Where the lead leaves a servo's housing, a pull or a sharp bend must not reach the solder joints. Please design the piece that guards it.

Take the outer face of the end wall as x = 0, with x pointing inward along the lead. The wall is 1.2 mm thick. Its opening is 6.4 mm wide and 3.2 mm high with 0.5 mm corners, and it is split at mid-height between two case parts that close on each other. The lead is three insulated cores of 1.4 mm side by side. A circuit board begins at x = 2.45.

Outside, keep within 5 mm of the wall. The servo is tilted into a cut-out only 1 mm longer than its body, and this piece passes through with it, so it must survive being brushed or bent there. Expect dust, vibration and some oil. 60,000 a year.

The case closes on this piece in two halves, so a soft part can be squeezed on to the lead with no clamp. I mould it in NBR rubber, which stands oil and bends out of the way when the servo is tilted in.

The neck is 6.4 mm wide but 3.5 mm high, 0.3 mm more than the opening. Closing the case presses it on to the cores, which pass through a slot of 4.2 x 1.4 mm. That grip alone is too weak: 0.3 mm on 2.1 mm of rubber is 14%, or about 0.6 MPa at a modulus of 4 MPa, which on 4.2 x 1.3 mm gives 3 N a side and, at a friction of 0.6, holds about 4 N. A 10 N tug on the lead would slip it and leave some 6 N to the solder joints. So I have the cores glued to each other and into the slot over its whole 6.3 mm with a flexible grade of cyanoacrylate, cured before the piece goes into the case; the common grade sets hard and would stiffen the snout or crack in it. Round cores touch the slot's flat faces only along lines, so I count its two round ends, 2.2 mm round each, which make 28 mm². If only half of that takes, at 1 MPa on PVC insulation, it holds about 14 N. I ask the circuit board's designer to have the cores soldered with 1 mm of slack between this piece and their joints, because the rubber gives a little before it holds.

A flange 0.9 mm thick on each side of the wall, 8 x 4.6 mm, stops the piece from being pulled out or pushed in. The neck is 1.3 mm long, which leaves 0.1 mm over the wall. The inner flange ends at 2.2 mm, short of the board.

Outside, a tapered snout of 3.2 mm supports the lead, so that it bends in a curve and not at the wall's edge. The whole stands out 4.1 mm.

The model, in OpenSCAD:

```openscad
// Strain relief. The lead runs along X; x = 0 is the case's outer face. The case squeezes its neck on to the lead

$fn = 96;

wall = 1.2;
core_d = 1.4;
relief_width = 6.4;
relief_height = 3.2;
relief_flange = 0.9;
relief_snout = 3.2;
relief_squeeze = 0.3;
relief_neck = wall + 0.1;
snout_taper = 6;

module rounded_rectangle(width, height, r) {
    offset(r = r)
        square([width - 2 * r, height - 2 * r], center = true);
}

module flange() {
    linear_extrude(relief_flange)
        rounded_rectangle(relief_width + 1.6, relief_height + 1.4, 0.8);
}

// Each corner is a cone, so that all sides lean in by the same angle
module snout(width, height, r) {
    hull()
        for (x = [-1, 1], y = [-1, 1])
            translate([x * (width / 2 - r), y * (height / 2 - r), 0])
                cylinder(h = relief_snout, r1 = r, r2 = r - relief_snout * tan(snout_taper));
}

module core_slot() {
    linear_extrude(4 * relief_snout, center = true)
        hull()
            for (x = [-core_d, core_d])
                translate([x, 0])
                    circle(d = core_d);
}

// Drawn with the lead along Z, then laid along X
rotate([90, 0, 90])
    difference() {
        union() {
            linear_extrude(relief_neck)
                rounded_rectangle(relief_width, relief_height + relief_squeeze, 0.5);
            for (z = [-relief_flange, relief_neck])
                translate([0, 0, z])
                    flange();
            translate([0, 0, -relief_flange])
                mirror([0, 0, 1])
                    snout(relief_width + 0.4, relief_height + 0.5, 1.2);
        }
        core_slot();  // the cores are glued in over its whole length
    }
```
